This part holds the gearmotor that runs a robot's telescopic arm in and out. It sits inside an eight-sided tube, 48 mm across flats inside, with 3 mm walls.

Datum is the motor's face, z toward the lead screw, angles anticlockwise seen from the screw. The motor has a 20 mm boss, 2 high, and M3 threads at 0, 90, 180 and 270° on a 28 mm circle. An 18 mm coupling turns through the middle. The tube has countersunk M3 holes at z = 6, in the flats at 45, 135, 225 and 315°.

A 7 mm cable duct passes at radius 21.3, at 247.5°. Switches 5 wide and 3 high are glued to the flat at 0°, and the whole drive must draw out past them. Thrust is 1,800 N at peak, either way. Make 60 a year.

Everything here is round about one axis, so the seat is a disc turned from 6061-T6 bar, with the notches and counterbores milled afterwards.

Its diameter of 47.7 mm slides into the tube with 0.3 mm to spare. The 20 mm bore centres the motor's boss and leaves 1 mm round the coupling.

A thickness of 12 mm puts the M3 rim threads in the middle, at z = 6, with metal on both sides. Four screws share 1,800 N: 450 N each, or about 90 MPa on an M3 thread's section. The four motor screws see the same in tension. Their heads are sunk by 5 mm.

Two 7.1 mm notches break the rim. One holds the duct. The other, at 0°, is still 6.6 mm wide at the switches' inner face, so the drive passes them.

The part in build123d (millimetres):

```python
"""Motor seat."""

import math
from collections import namedtuple
from functools import cache, partial
from build123d import *

LEAD = 0.5  # lead-in of seats, spigots and shaft ends
PITCH = {3: 0.5, 4: 0.7, 5: 0.8, 6: 1, 8: 1.25}
CLEARANCE = {3: 3.4, 4: 4.5, 5: 5.5, 6: 6.6, 8: 8.4}
COUNTERBORE = {3: 6, 4: 7.5, 5: 9, 6: 11}
SEAT_T = 12
SEAT_D = 47.7
DUCT_D = 7
COIL_ENDS = ((21.3, 157.5), (22.7, 112.5))
UP = Rot()
PLUS_X = Rot(0, 90, 0)


def polar(radius, angle):
    return radius * math.cos(math.radians(angle)), radius * math.sin(math.radians(angle))


def circle(pcd, count, start=0, centre=(0, 0)):
    return [(centre[0] + x, centre[1] + y) for x, y in (polar(pcd / 2, start + k * 360 / count) for k in range(count))]


def at(points, z=0, way=UP):
    """Places at the points (x, y) of one height, or (x, y, z); each one's z points the given way, out of the work."""
    return [Pos(*(p if len(p) == 3 else (*p, z))) * way for p in points]


def half_section(points):
    return Face(Wire.make_polygon([(r, 0, z) for r, z in points]))


def turned(start, outside, inside=(), lead=LEAD):
    """Half section of a turned piece about z. Steps are (diameter, up to z), or (from diameter, to diameter, up to z). Outer corners get a lead-in."""
    def side(steps):
        points, z = [], start
        for *d, to in steps:
            points += [Vector(d[0] / 2, z), Vector(d[-1] / 2, to)]
            z = to
        return [p for k, p in enumerate(points) if not k or (p - points[k - 1]).length > 1e-6]
    loop, points = side(outside) + side(inside or [(0, outside[-1][-1])])[::-1], []
    for a, p, b in zip(loop[-1:] + loop, loop, loop[1:] + loop[:1]):
        come, go = p - a, b - p
        square = abs(come.dot(go)) < 1e-6 and come.cross(go).Z > 0
        size = min(lead, 0.3 * come.length, 0.3 * go.length)
        points += [p - come.normalized() * size, p + go.normalized() * size] if square and p.X > 0 and size >= 0.2 else [p]
    return half_section([(p.X, p.Y) for p in points])


def spun(points):
    return Solid.revolve(half_section([(0, points[0][1]), *points, (0, points[-1][1])]), 360, Axis.Z)


Drilling = namedtuple("Drilling", "kind d depth sunk", defaults=[0])
HOLE_TABLE = []  # the holes of the pieces built so far, each with its place
plain, reamed, seat, threaded, tapped, clear, countersunk = (partial(Drilling, kind) for kind in ("plain", "reamed", "seat", "threaded", "tapped", "clear", "countersunk"))


@cache
def hole_shape(hole):
    """A seat has a lead-in. threaded goes through; tapped is blind, and drilled two pitches deeper. sunk: a counterbore, or the drilled end of a reamed hole."""
    kind, d, depth, sunk = hole
    if kind == "seat":
        return spun([(d / 2 + LEAD, 0), (d / 2, -LEAD), *[(d / 2, -depth)] * (depth > LEAD)])
    if kind == "countersunk":
        return spun([(1.12 * d, 0), (CLEARANCE[d] / 2, CLEARANCE[d] / 2 - 1.12 * d), (CLEARANCE[d] / 2, -depth)])
    if kind == "clear":
        head = [(COUNTERBORE[d] / 2, 0), (COUNTERBORE[d] / 2, -sunk)] if sunk else []
        return spun([*head, (CLEARANCE[d] / 2, -sunk), (CLEARANCE[d] / 2, -depth)])
    core, more = (d - PITCH[d], 2 * PITCH[d]) if kind == "tapped" else (d - 0.2, sunk)
    return spun([(d / 2, 0), (d / 2, -depth), *[(core / 2, -depth), (core / 2, -depth - more)] * (more > 0)])


def cut(shape, places):
    with Locations(*places):
        add(shape, mode=Mode.SUBTRACT)


def holes(hole, places):
    HOLE_TABLE.extend((hole, place) for place in places)
    cut(hole_shape(hole), places)


DIAGONAL = (45, 135, 225, 315)
COIL_START, COIL_END = (polar(*end) for end in COIL_ENDS)
SPINDLE_SCREWS, SEAT_NOTCHES = circle(28, 4, 0), [(-COIL_START[1], COIL_START[0]), (22.3, 0)]
bore = 20
screw_hole = tapped(3, 7)
motor_screws = SPINDLE_SCREWS

with BuildPart() as disc:
    revolve(turned(0, [(SEAT_D, SEAT_T)], [(bore, SEAT_T)]), Axis.Z)
    if motor_screws:
        holes(clear(3, SEAT_T, 5), at(motor_screws, SEAT_T))
    holes(screw_hole, [Rot(0, 0, a) * Pos(SEAT_D / 2, 0, SEAT_T / 2) * PLUS_X for a in DIAGONAL])
    cut(hole_shape(plain(DUCT_D + 0.1, SEAT_T)), at(SEAT_NOTCHES, SEAT_T))

result = disc.part
```
